A drone's arm folds down about this pin, by hand, several times a day.

- Two outer lugs with reamed 8 mm holes, 6.5 mm thick, measure 49 mm over their outside faces.
- Between them sits the arm's knuckle, with two lined bushes of 8 mm bore. Each is 9.5 mm long and starts next to a lug.
- The pin must come out for service without damage, and can't be allowed to wander sideways.
- Flight pulls 6.4 kN across it, shared by both sides. An arm that is dropped onto its stop gives about 13.5 kN.
- The bushes run dry and need a smooth, hard surface.
- Rain and dust, no coating that wears off.
- Four per drone, 800 a year.

Bending decides the material. From the middle of a lug to the middle of its bush is 8.05 mm. Half of 13.5 kN over that distance is 54 N m, which on a pin of 8 mm gives about 1,090 MPa. That is a pessimistic sum, but soft stainless steel would bend even in flight, at about 520 MPa. Hardened 420 stands it and resists rust. Shear is only 135 MPa.

The pin is turned, hardened and ground to 7.97 mm, smooth enough for dry bushes. It has a groove near each end, 6 mm in diameter and 0.8 mm wide, for a standard E-clip. The grooves' inner sides are 49.3 mm apart, so the clips go on with 0.3 mm to spare over the lugs. Beyond each groove 1.2 mm remains, which makes the pin 53.3 mm long. Chamfers of 0.3 mm lead it in.

The part in CadQuery (millimetres):

```python
"""Fold pin."""

import cadquery as cq

PIN_LEAD = 0.3
PIN_D, LATCH_PIN_D, PIN_PLAY, PIN_FLOAT, PIN_END = 8, 5, 0.03, 0.3, 1.2
CLIPS = {PIN_D: (6, 12), LATCH_PIN_D: (4, 9)}
CLIP_GROOVE = 0.8
LUG_W = 49
SIDES = (-1, 1)


def groove_at(grip):
    """From a pin's middle to the inner side of each groove."""
    return (grip + PIN_FLOAT) / 2


def pin_length(grip):
    return 2 * (groove_at(grip) + CLIP_GROOVE + PIN_END)


d = PIN_D
grip = LUG_W

pin = (
    cq.Workplane("XY")
    .circle((d - PIN_PLAY) / 2)
    .extrude(pin_length(grip) / 2, both=True)
    .faces("<Z or >Z")
    .edges()
    .chamfer(PIN_LEAD)
)

groove = cq.Workplane("XY").circle(d).circle(CLIPS[d][0] / 2).extrude(CLIP_GROOVE)
for side in SIDES:
    middle = side * (groove_at(grip) + CLIP_GROOVE / 2)
    pin = pin.cut(groove.translate((0, 0, middle - CLIP_GROOVE / 2)))

result = pin
```
